Under a field robot's deck hangs a cabinet with the 48 V main switchgear. This part is its back and two side walls.

Datum: the lid's middle, y up; depth from the back's outer face; mm.

- Cabinet outside: 300 wide, from y = −159 to 211, 170 deep. Roof, floor and front frame are separate 2 mm steel sheets, joined with tight seams.
- Cable entries snap into Ø63 holes in 2 mm sheet. Left wall: y 170, depth 95; y −100, depth 110. Right wall: y 170, depth 110. Back: x 92, y −45.
- Charging socket, Ø22.3: right wall, y −109, depth 75.
- Mounting plate with about 6 kg of equipment, held by M6 studs at x = ±117, y = 20 and −126; shocks of 3 g.
- Spray and showers. Two a year.

Back and sides in one piece leave no upright seams at the rear, so only the edges to roof, floor and front need welding. One blank with two folds does it, and a press brake reaches both easily.

The material is 2 mm DC01, the thickness the cable entries snap into. It folds and welds well, and the finished cabinet is powder-coated. The load is small: 6 kg at 3 g is under 180 N on four studs.

The U is 300 mm wide, 366 mm high and 168 mm deep, which leaves 2 mm each for roof, floor and front. The folds have a 2 mm inside radius.

Four 63 mm entries, the 22.3 mm socket hole and four 6 mm holes for press-in studs complete it. The studs go in from behind, so the mounting plate drops over them and is fastened from the front.

CAD program (build123d, mm):

```python
"""Control box. Back and sides; roof, floor and front are welded on, with tight seams."""

import math
from typing import NamedTuple
from build123d import *

CABINET_BEAMS = (-85, 155, 220, 415)


class Cabinet(NamedTuple):
    """A box under the deck's beams. In its own frame the back lies on z = 0, y points up from the middle of the lid, and z toward the lid."""
    x: float
    side: int
    lid_y: float
    w: float
    h: float  # of the lid
    header: float  # the fixed strip over the lid, which lets the lid come straight off under the deck's edge
    deep: float
    beams: tuple  # that it hangs from
    hangers: tuple  # where along them
    studs: list  # of its mounting plate
    entries: dict  # name: its piece, the wall

    @property
    def top(self):
        return self.h / 2 + self.header


def both_sides(*points):
    return [(s * x, y) for x, y in points for s in (1, -1)]


WALL_T = 2
ENTRY_D = 63
CONTROL_BOX = Cabinet(35, -1, 390, 300, 318, 52, 170, CABINET_BEAMS[:2], (250, 360), both_sides((117, 20), (117, -126)), {
    "upper": ("Payload entry", "-x", 170, 95), "lower": ("Battery entry", "-x", -100, 110), "side box": ("Side entry", "+x", 170, 110),
    "back": ("Trunk entry", "back", 92, -45)})
CHARGE_AT = (CONTROL_BOX.w / 2, -109, 75)  # in the right wall
COARSE = {3: 0.5, 4: 0.7, 5: 0.8, 6: 1, 8: 1.25, 10: 1.5, 12: 1.75}
X, Y, Z = Vector(1, 0, 0), Vector(0, 1, 0), Vector(0, 0, 1)


def frame(origin, z=Z, x=None, y=None):
    """A place by its origin, its z axis and one other axis."""
    if y is not None:
        x = Vector(y).cross(Vector(z))
    return Plane(origin=origin, x_dir=x, z_dir=z).location


def rounding(before, corner, after):
    """Where the arc at a corner starts, passes and ends; a sharp corner is one point."""
    at = Vector(corner[:2])
    if len(corner) == 2:
        return [at]
    a, b = [(Vector(p[:2]) - at).normalized() for p in (before, after)]
    half = math.radians(a.get_angle(b)) / 2
    reach, rise = corner[2] / math.tan(half), corner[2] / math.sin(half) - corner[2]
    return [at + a * reach, at + (a + b).normalized() * rise, at + b * reach]


def outline(corners, plane=Plane.XY):
    """A sketch from corners (x, y), or (x, y, radius) where they are rounded."""
    if sum(a[0] * b[1] - b[0] * a[1] for a, b in zip(corners, [*corners[1:], corners[0]])) < 0:
        corners = corners[::-1]
    turns = [rounding(corners[k - 2], corners[k - 1], corner) for k, corner in enumerate(corners)]
    with BuildSketch(plane) as sketch:
        with BuildLine():
            for k, turn in enumerate(turns):
                Line(turns[k - 1][-1], turn[0])
                if len(turn) > 1:
                    ThreePointArc(*turn)
        make_face()
    return sketch.sketch


def spin(section, mode=Mode.ADD):
    """Turns a section of (radius, z) corners about z."""
    revolve(outline(section, Plane.XZ), Axis.Z, mode=mode)


def slab(w, h, z0, z1, radius=0, at=(0, 0), mode=Mode.ADD):
    """A block between two heights, with its upright edges rounded."""
    with BuildSketch(Plane.XY.offset(z0)) as sketch:
        with Locations(at):
            RectangleRounded(w, h, radius) if radius else Rectangle(w, h)
    extrude(sketch.sketch, z1 - z0, mode=mode)


class Bore(NamedTuple):
    """A drilled hole. kind: drill, flat (a counterbore), ream or tap; depth: of the full diameter, or of the thread."""
    at: tuple
    along: Vector
    d: float
    depth: float
    kind: str = "drill"
    blind: bool = False
    fine: float = 0

    @property
    def pitch(self):
        return self.fine or COARSE[self.d]

    @property
    def pilot(self):
        """Diameter and depth of the drill that goes first."""
        if self.kind == "drill":
            return self.d, self.depth
        if self.kind == "ream":
            return round(self.d - 0.5, 1), self.depth + 0.5
        return round(self.d - self.pitch + 0.01, 1), self.depth + 2.5 * self.pitch


def drill(bores):
    """Cuts the holes; a blind one has its pilot hole and the drill's point under it."""
    cutters = []
    for bore in bores:
        section = [(0, 0), (bore.d / 2, 0), (bore.d / 2, bore.depth), (0, bore.depth)]
        if bore.blind:
            d, deep = bore.pilot
            section[3:] = [*([(d / 2, bore.depth), (d / 2, deep)] if d < bore.d else []), (0, deep + 0.3 * d)]
        with BuildPart() as cutter:
            spin(section)
        cutters.append(frame(bore.at, bore.along) * cutter.part)
    if cutters:
        add(cutters, mode=Mode.SUBTRACT)


def flange(a, b, folds, t, spread=0):
    """Folds a flange onto the edge a to b of a sheet that lies from z = 0 to t, left of that edge.

    folds: (degrees up, straight length) in turn, each with an inside radius of t. spread widens all beyond the first bend at both ends."""
    a, b = Vector(a), Vector(b)
    run = (b - a).normalized()
    plane = Plane(origin=a, x_dir=run.cross(Z), z_dir=-run)
    point, heading, strips = Vector(0, t / 2), X, []
    for angle, straight in folds:
        across = Z.cross(heading) * t / 2
        centre = point + across * math.copysign(3, angle)
        arcs = [[centre + (point + across * s - centre).rotate(Axis.Z, angle * f) for f in (0, 0.5, 1)] for s in (-1, 1)]
        strips.append(Wire([*(Edge.make_three_point_arc(*arc) for arc in arcs), *(Edge.make_line(arcs[0][k], arcs[1][k]) for k in (0, 2))]))
        heading = heading.rotate(Axis.Z, angle)
        ends = [arc[2] for arc in arcs]
        strips.append(Wire.make_polygon([*ends, *(p + heading * straight for p in ends[::-1])]))
        point = (ends[0] + ends[1]) / 2 + heading * straight
    for k, strip in enumerate(strips):
        more = spread if k else 0
        extrude(plane.offset(more) * Face(strip), (b - a).length + 2 * more, dir=run)


def entry_places(box):
    """The cable entries, each with z pointing out of the cabinet."""
    walls = {"-x": lambda a, b: frame((-box.w / 2, a, b), -X, y=Y), "+x": lambda a, b: frame((box.w / 2, a, b), X, y=Y), "back": lambda a,
             b: frame((a, b, 0), -Z, y=Y)}
    return {name: walls[wall](a, b) for name, (_, wall, a, b) in box.entries.items()}


def charge_place():
    return frame(CHARGE_AT, X, y=Y)


def cabinet_bores(box):
    """For the clinch studs."""
    return [Bore((*p, 0), Z, 6, WALL_T) for p in box.studs]


box = CONTROL_BOX

t = WALL_T
w, low, high = box.w / 2 - 2 * t, t - box.h / 2, box.top - t
with BuildPart() as cabinet:
    slab(2 * w, high - low, 0, t, at=(0, (low + high) / 2))
    flange((w, low), (w, high), [(90, box.deep - 3 * t)], t)
    flange((-w, high), (-w, low), [(90, box.deep - 3 * t)], t)
    with Locations(*entry_places(box).values()):
        Cylinder(ENTRY_D / 2, 2 * t, mode=Mode.SUBTRACT)
    if box == CONTROL_BOX:
        with Locations(charge_place()):
            Cylinder(22.3 / 2, 2 * t, mode=Mode.SUBTRACT)
    drill(cabinet_bores(box))

result = cabinet.part
```
